A delivery robot's floor is a 4 mm steel plate with an upright 3 mm steel wall welded along it, and at eight places the floor needs stiffening outside that wall. Positions count from the corner where the wall's outer face meets the floor. The suspension bends the floor upward about that corner with up to 60 N m. At four places this comes from a bearing pair whose M8 screw heads, 13 mm across, stand 15 and 57 mm out, 20 mm to either side of the stiffener's mid-plane. Another plate closes the space 74 mm above the floor. At the two rear places a battery is also held by an M5 screw running fore and aft, 12 mm out and 44 mm up, with no room for a loose nut. The stiffeners are welded in and painted with the frame; 1,600 are needed a year.

The load bends the floor about the wall's foot with 60 N m. A 60 mm strip of bare 4 mm plate would see 60,000 / (60 x 4² / 6) = 375 MPa, and mild steel yields at 235. An upright web 68 mm high and 4 mm thick sees 60,000 / (4 x 68² / 6) = 19 MPa.

I cut it from S235 sheet, which welds to its neighbours without fuss. It runs 74 mm out, past the outer screws, and passes between their heads. Its height leaves 6 mm under the plate above. The outer corner carries little, so the edge slopes from full height at 24 mm out down to 10 mm at the tip, with R4 at both bends.

The M5 thread is tapped straight into the 4 mm web, about five turns, which replaces the nut. All eight get the hole, so there is one part to cut and none to mix up.

CAD program (FreeCAD, mm):

```python
"""Gusset. Ties the base plate to a wall, over a pivot or a buffer; the rear two take the battery's screws."""

import FreeCAD as App
import Part
from FreeCAD import Vector

GUSSET, GUSSET_T, GUSSET_HOLE = (74, 68), 4, (12, 44)

w, h = GUSSET
points = [(0, 0), (w, 0), (w, 10), (24, h), (0, h)]
outline = Part.makePolygon([Vector(x, y, -GUSSET_T / 2) for x, y in points + points[:1]])
part = Part.Face(outline).extrude(Vector(0, 0, GUSSET_T))

# the upright edges at both ends of the slope
corners = [Vector(w, 10, 0), Vector(24, h, 0)]
edges = [e for e in part.Edges if any(e.CenterOfMass.distanceToPoint(c) < 0.01 for c in corners)]
part = part.makeFillet(4, edges)

part = part.cut(Part.makeCylinder(5 / 2, 2 * GUSSET_T, Vector(*GUSSET_HOLE, -GUSSET_T)))

result = part
Part.show(result)
```
